A small carriage in a lifting arm has a plate on each side. Near its front, each plate needs one track roller on its outer face.

- The plate is 8 mm thick, with a reamed 25 mm hole.
- The roller's inner ring has a 25 mm bore, is 25 mm wide and lies against the plate.
- Outside the roller comes a bronze disc, 44 mm across and 8 mm thick, with a countersunk 9 mm hole in its centre. Plate, ring and disc must be held together without play.
- An air hose passes 5 mm from the plate's inner face.
- Load on the roller: 2.2 kN across its axis, from a cylinder's pull and a run into the end stop together.
- The roller must be replaceable from outside.
- 120 a year.

The roller has to come off from outside, so the pin goes in from the inside with a head, and everything else is drawn up from outside. It is turned from C45 bar.

The roller's bore sets the 25 mm shank. With 2.2 kN acting 12.5 mm from the plate, the shank sees 18 MPa, so strength does not decide the size. The head is 31 mm across, which gives a 3 mm shoulder all round, and 4 mm thick, which passes the hose.

Plate and ring add up to 33 mm, and the shank is 32 mm long. Because of that missing 1 mm, the screw pulls the disc against the ring and not against the pin's end, and the stack is clamped. The M8 thread in the end is 16 mm deep. Its drilled hole stops short of the plate, where the pin bends most.

CAD program (build123d, mm):

```python
"""Roller pin."""

import math
from build123d import *

M8 = 8
G18, G14, G38 = 9.73, 13.16, 16.66  # ISO 228 pipe threads, by their major diameter
PITCH = {5: 0.8, 6: 1, 8: 1.25, 10: 1.5, 12: 1.75, 16: 2, 20: 1.5, 24: 2, 25: 1.5, 30: 1.5, 35: 1.5, 60: 2, G18: 0.907, G14: 1.337, G38: 1.337}
CORE = {5: 4.2, 6: 5, 8: 6.8, 10: 8.5, 12: 10.2, 16: 14, 20: 18.5, 24: 22, G14: 11.8, G38: 15.25}  # tap drills
PIN_TAP = 16
PIN = 25
ROLLER_W = 25
EDGE = 1
CAP_D, CAP_T, DRAW = 31, 4, 1  # at each screw a pin is DRAW shorter than the stack that it clamps
MAST_T = 8
DOWN = (Align.CENTER, Align.CENTER, Align.MAX)


def stepped(z, *rows):
    """The half section of a round piece along z, from z through rows of (diameter, end)."""
    points = [(0, z)]
    for d, end in rows:
        points += [(d / 2, z), (d / 2, end)]
        z = end
    with BuildSketch(Plane.XZ) as sketch:
        Polygon(*points, (0, z), align=None)
    return sketch.sketch


def rims(builder, *places):
    """The round edges about z at each (diameter, height)."""
    return [e for e in builder.edges().filter_by(GeomType.CIRCLE) for d, z in places if abs(2 * e.radius - d) < 1e-3 and (e.arc_center - Vector(0, 0, z)).length < 1e-3]


def drilled(d, depth):
    """Blind holes down from the current locations, ending in the drill's point."""
    point = d / 2 * math.tan(math.radians(31))
    Cylinder(d / 2, depth, align=DOWN, mode=Mode.SUBTRACT)
    with Locations((0, 0, -depth)):
        Cone(0, d / 2, point, align=DOWN, mode=Mode.SUBTRACT)


def tapped(d, depth):
    """Blind threads down from the current locations, drilled three pitches deeper."""
    drilled(CORE[d], depth + math.ceil(3 * PITCH[d]))
    Cylinder(d / 2, depth, align=DOWN, mode=Mode.SUBTRACT)


grip = MAST_T + ROLLER_W

with BuildPart() as part:
    revolve(stepped(-CAP_T, (CAP_D, 0), (PIN, grip - DRAW)), Axis.Z)
    chamfer(rims(part, (CAP_D, -CAP_T), (PIN, grip - DRAW)), EDGE)
    with Locations((0, 0, grip - DRAW)):
        tapped(M8, PIN_TAP)

result = part.part
```
